In the downfeed of a surface grinder a small gear motor rocks a slotted arm, which works a ratchet. Design the crank between motor and arm.

Distances are from the wall on which the motor is mounted. The motor's shaft is 15 mm in diameter and ends at 30, with a 6 mm cross hole at 22.5. The arm pivots 160 mm from this shaft and must swing 12.3 degrees to each side. It lies from 31.4 to 41.4, and its slot takes a 10 mm pin.

The heads of the motor's screws are 8.5 mm across and stand up to 13, on a 50 mm radius. Round the shaft there is room to a radius of 70.

The motor turns at 7 to 135 rpm, gives 5 N m and peaks at 10. It always parks at the same angle, where its cross hole must lie square to the crank's throw and the crank pin must stand below the shaft. The box is closed and dry. 40 a year.

The arm's swing fixes the throw: 160 x sin 12.3° = 34 mm. At the motor's peak the crank pin then sees 10 N m / 0.034 m = 290 N in mid-stroke.

The crank's end just reaches over the edge of the motor's screw heads, so it has to fit between them and the arm, from 13 to 31.4. It is a flat lever 15 mm thick, from 15 to 30, clear of the heads by 2 mm and of the arm by 1.4.

Its hub is 40 mm across, which suits a standard 6 x 40 cross pin flush at both ends. The pin carries the torque and also fixes the crank's angle, so that the arm always parks in the same place; a clamp or set screw could slip. The pin also goes in with the crank half a turn round, which would park the arm near the other end of its swing, so the fitter lets the motor park first and then sets the crank with its outer end down. The cross hole is square to the throw, as the motor asks. The outer end is 24 mm across and leaves 7 mm of steel round the 10 mm hole, into which the crank pin is pressed over the full thickness.

For 40 a year it is milled from a C45 block, reamed and blackened.

The model, in FreeCAD:

```python
"""Feed crank. z = 0 is its face toward the motor, 15 mm from the wall; z points away from the wall."""

from math import acos, cos, degrees, radians, sin

import FreeCAD as App
import Part
from FreeCAD import Vector

CRANK_R = 34


def polar(r, angle):
    return Vector(r * cos(radians(angle)), r * sin(radians(angle)), 0)


# Outline: two arcs joined by their common tangents
centre = Vector(CRANK_R, 0, 0)
tangent = degrees(acos((20 - 12) / CRANK_R))
hub_top, hub_bottom = polar(20, tangent), polar(20, -tangent)
end_top, end_bottom = centre + polar(12, tangent), centre + polar(12, -tangent)

profile = Part.Wire([
    Part.Arc(hub_top, Vector(-20, 0, 0), hub_bottom).toShape(),
    Part.LineSegment(hub_bottom, end_bottom).toShape(),
    Part.Arc(end_bottom, centre + Vector(12, 0, 0), end_top).toShape(),
    Part.LineSegment(end_top, hub_top).toShape(),
])
body = Part.Face(profile).extrude(Vector(0, 0, 15))

# Shaft bore, crank pin bore and cross hole through the hub
body = body.cut(Part.makeCylinder(15 / 2, 15))
body = body.cut(Part.makeCylinder(10 / 2, 15, centre))
body = body.cut(Part.makeCylinder(6 / 2, 50, Vector(0, -25, 7.5), Vector(0, 1, 0)))

result = body
Part.show(result)
```
